- This is the middle of a 140 mm omni wheel with two rows of 14 rollers. It lies between two covers whose inner faces are 19 apart.
- Rollers: 17 across, 19 long, on axles 3 × 24.6. Their axes lie in the planes of the cover faces, at radius 61.5. Each cover holds the outer half of its row. The rows are half a pitch apart.
- Each cover has a 3.3 hole at radius 49 and, opposite, a radial slot 3.3 × 4.1. Both are 3 deep. Seen from outside the wheel, the middle of the nearest roller in that cover lies a quarter pitch, 6.43°, anticlockwise of each.
- Hub: a 20 mm spigot through the middle, and three M4 screws on a 40 circle, one of them in line with the slot, that clamp the stack.
- Load: 50 N, for moments 140 N, and 1.7 N m at stall.
- Indoor floors. Four are needed a year.

Twenty-eight half pockets at two phases would take long to mill, and four pieces don't pay for a mould. Sintered PA12 makes them in one go.

Each pocket leaves 0.7 beside the roller and 0.5 at its ends, so printed faces can stray without jamming it. At the ends it does rub: driving pushes the roller along its axle against the pocket, with 24 N at stall. Axle seats 3.4 wide open at the face: the rollers drop in and the cover traps them.

A boss of radius 25 keeps the full 19 mm height, so the clamping screws press on solid material. From there to radius 47 the web is only 5 thick, with six 19 mm windows, to save weight. Between the rows the rim is cut away down to radius 51.8.

On each face two 3 mm pegs, 2.5 high, stand at radius 49. One finds the cover's hole and the other its slot, so the pocket halves line up although a print varies over 98 mm.

CAD program (CadQuery, mm):

```python
"""Wheel core."""

import cadquery as cq

M4_CLEAR = 4.5
LEAD_IN = 0.5
WHEEL_D = 140
ROLLERS, ROLLER_D, ROLLER_L = 14, 17, 19
AXLE_D, AXLE_L = 3, 24.6
ROW_GAP = 19
COVER_T = 6.5
SPOKE_R = 67
RECESS_R = 45
WINDOW_R, WINDOW_D, WHEEL_BOLT_R = 32, 19, 20
CORE_BOSS_R, CORE_WEB = 25, 5
CLOCK_PEGS, CLOCK_PEG_D, CLOCK_PEG_H = [(-49, 0), (49, 0)], 3, 2.5  # they line up the halves of the roller pockets
HUB_SPIGOT_D = 20
ROLLER_R = (WHEEL_D - ROLLER_D) / 2
STAGGER = 90 / ROLLERS


def pegs(points, diameter, z0, z1):
    return cq.Workplane("XY", origin=(0, 0, z0)).pushPoints(points).circle(diameter / 2).extrude(z1 - z0)


def roller_seats(z, phase):
    """Pockets and axle seats of one row of rollers."""
    axle = cq.Workplane("XZ").circle(AXLE_D / 2 + 0.2).extrude((AXLE_L + 0.8) / 2, both=True)
    seat = cq.Workplane("XY").box(ROLLER_D + 1.4, ROLLER_L + 1, ROLLER_D + 1.4).union(axle).val()
    return (
        cq.Workplane("XY", origin=(0, 0, z))
        .polarArray(ROLLER_R, phase, 360, ROLLERS)
        .eachpoint(lambda loc: seat.moved(loc), useLocalCoordinates=True)
    )


def wheel_holes(z0, z1):
    return (
        cq.Workplane("XY", origin=(0, 0, z0))
        .circle((HUB_SPIGOT_D + 0.3) / 2)
        .polarArray(WHEEL_BOLT_R, 0, 360, 6)
        .circle(M4_CLEAR / 2)
        .polarArray(WINDOW_R, 30, 360, 6)
        .circle(WINDOW_D / 2)
        .extrude(z1 - z0)
    )


h, waist, web = ROW_GAP / 2, ROLLER_R - ROLLER_D / 2 - 1.2, CORE_WEB / 2
half = [(0, h), (CORE_BOSS_R, h), (CORE_BOSS_R, web), (RECESS_R + 2, web), (RECESS_R + 2, h), (SPOKE_R, h),
        (SPOKE_R, h - COVER_T + 2), (SPOKE_R - 2, h - COVER_T), (waist, h - COVER_T)]
core = (
    cq.Workplane("XZ")
    .polyline(half + [(r, -z) for r, z in half[::-1]])
    .close()
    .revolve(360, (0, 0, 0), (0, 1, 0))
    .cut(roller_seats(h, STAGGER))
    .cut(roller_seats(-h, -STAGGER))
    .cut(wheel_holes(-h, h))
    .union(pegs(CLOCK_PEGS, CLOCK_PEG_D, -h - CLOCK_PEG_H, h + CLOCK_PEG_H))
    .faces("<Z or >Z")
    .edges()
    .chamfer(LEAD_IN)
)

result = core
```
